At the tail of a servo motor, a nut clamps the rotor of the magnetic position sensor against a shoulder on the shaft.

- Shaft thread: M12 x 1, from 1 to 8 mm behind the sensor rotor's end face, where the shaft ends.
- Sensor rotor: end face 12.7 mm inside and 18 mm outside.
- Tightening torque 15 N m, with the service fitter's 19.05 mm hexagon tool.
- The shaft reverses constantly at up to 5,000 rpm, and the nut must not work loose.
- It must not disturb the sensor's field.
- 6,000 a year.

The tool fixes the outside, so the nut starts as 19.05 mm hexagon bar. It is sawn, turned and threaded with no other blank to make. Type 303 stainless machines freely and is practically non-magnetic, so it hardly disturbs the sensor's field.

At 8 mm high the nut ends flush with the shaft and uses all of its thread. The 15 N m gives about 15 / (0.2 × 0.012) = 6.2 kN of clamping. On the 128 mm² that the nut shares with the sensor rotor's face, that is 49 MPa.

Constant reversing could still turn it, so one flat is cross-drilled for an M3 set screw that bears on the shaft. The hole lies 5 mm from the clamping face, through a wall of 3.5 mm. Both ends are chamfered at the corners.

The part in OpenSCAD (millimetres):

```openscad
// Tail nut. z = 0 is its outer end, flush with the end of the shaft; the clamping face is at z = nut_h, and set_z is measured from there.

$fn = 96;

nut_af = 19.05;
nut_h = 8;
set_z = 5;
thread_d = 12;
eps = 0.01;

module nut() {
    difference() {
        intersection() {
            linear_extrude(nut_h)
                circle(r = nut_af / 2 / cos(30), $fn = 6);
            rotate_extrude()
                polygon([
                    [thread_d / 2, 0],
                    [nut_af / 2 - 0.3, 0],
                    [nut_af / 2 + 2.3, 1.5],
                    [nut_af / 2 + 2.3, nut_h - 1.5],
                    [nut_af / 2 - 0.3, nut_h],
                    [thread_d / 2, nut_h]
                ]);
        }
        translate([0, nut_af / 2 - 5, nut_h - set_z])
            rotate([-90, 0, 0])
                cylinder(r = 1.5, h = 5 + eps);
    }
}

nut();
```
